The hub of an underwater thruster ends in a flat face that needs a streamlined cover. Water flows past it in both directions. Thirteen go into each product, 65 a year.

Datum: the centre of the hub's front face, which is 40 mm in diameter.
- The face has holes for 2.9 mm tapping screws, 13 mm either side of the centre.
- A 4 mm shaft end turns in the middle and stands 0.6 mm out of the face; the 10 mm collar round it is about flush.
- The motor's 6 mm lead comes out of the hub leaning 35 degrees outward. Its axis crosses the face's plane 20 mm from the centre, at right angles to the line of the screws.

The cover must come off for service of the shaft's collar. It runs flooded, in fresh and salt water.

The cover carries only the water's push, so shape and access decide. It is an arched cone, 40 mm across and 36 long, whose flank starts parallel to the hub and leaves no step in the flow.

A blind hollow, 16 mm wide and 18 deep, clears the turning shaft and its collar.

The two screws go in from the front, so the collar is reached by taking off this one piece. Their heads sit in 6.2 mm pockets on 6 mm of material. A 13 mm screw then has 7 mm left for the hub.

The lead just meets the cone's rim. A slanted 6.8 mm cut leaves a notch there about 4 mm deep, so the lead passes without being pinched.

Sixty-five a year don't carry a mould, so it is printed from nylon powder, in PA12, which stands salt water.

The part in OpenSCAD (millimetres):

```openscad
// Nose cone. The centre of the hub's front face is at (0, 0, 37), and the tip points to +z.

$fn = 96;

eps = 0.01;

SCREW_CLEAR = 3.2;
HUB_R = 20;
HUB_FRONT = 37;
NOSE_TIP = 73;
NOSE_SCREW_Y = 13;
NOSE_SCREW_Z = 43;
LEAD_FROM = [9, 0, 21];
LEAD_ANGLE = 35;
LEAD_D = 6;

SCREW_HEAD_R = 3.1;
SEAT_DEPTH = 0.01;
BORE_R = 8;
BORE_DEPTH = 18;
BORE_ROUND = 6;

// Points on an arc about c, from angle a0 to a1.
function arc(c, r, a0, a1, steps) =
    [for (i = [0 : steps]) let (a = a0 + (a1 - a0) * i / steps) c + r * [cos(a), sin(a)]];

// Half the section of a pointed cone with arched flanks.
module ogive(radius, base, tip) {
    h = tip - base;
    r = (radius * radius + h * h) / (2 * radius);
    sweep = asin(h / r);
    steps = 48;
    polygon(concat(
        [[0, base]],
        arc([radius - r, base], r, 0, sweep * (steps - 1) / steps, steps - 1),
        [[0, tip]]
    ));
}

// The hollow behind the tip, with a rounded inner end.
module bore() {
    top = HUB_FRONT + BORE_DEPTH;
    rotate_extrude()
        polygon(concat(
            [[0, HUB_FRONT - eps], [BORE_R, HUB_FRONT - eps]],
            arc([BORE_R - BORE_ROUND, top - BORE_ROUND], BORE_ROUND, 0, 90, 24),
            [[0, top]]
        ));
}

// A screw hole, with room for the head and the driver up through the flank.
module screw_hole() {
    translate([0, 0, HUB_FRONT - NOSE_SCREW_Z - 1])
        cylinder(h = NOSE_SCREW_Z - HUB_FRONT + 1, d = SCREW_CLEAR);
    translate([0, 0, -SEAT_DEPTH])
        cylinder(h = NOSE_TIP - NOSE_SCREW_Z, r = SCREW_HEAD_R);
}

module nose_cone() {
    difference() {
        rotate_extrude() ogive(HUB_R, HUB_FRONT, NOSE_TIP);
        bore();
        for (s = [1, -1])
            translate([0, s * NOSE_SCREW_Y, NOSE_SCREW_Z]) screw_hole();
        translate(LEAD_FROM)
            rotate([0, LEAD_ANGLE, 0])
                cylinder(h = 40, r = LEAD_D / 2 + 0.4);
    }
}

nose_cone();
```
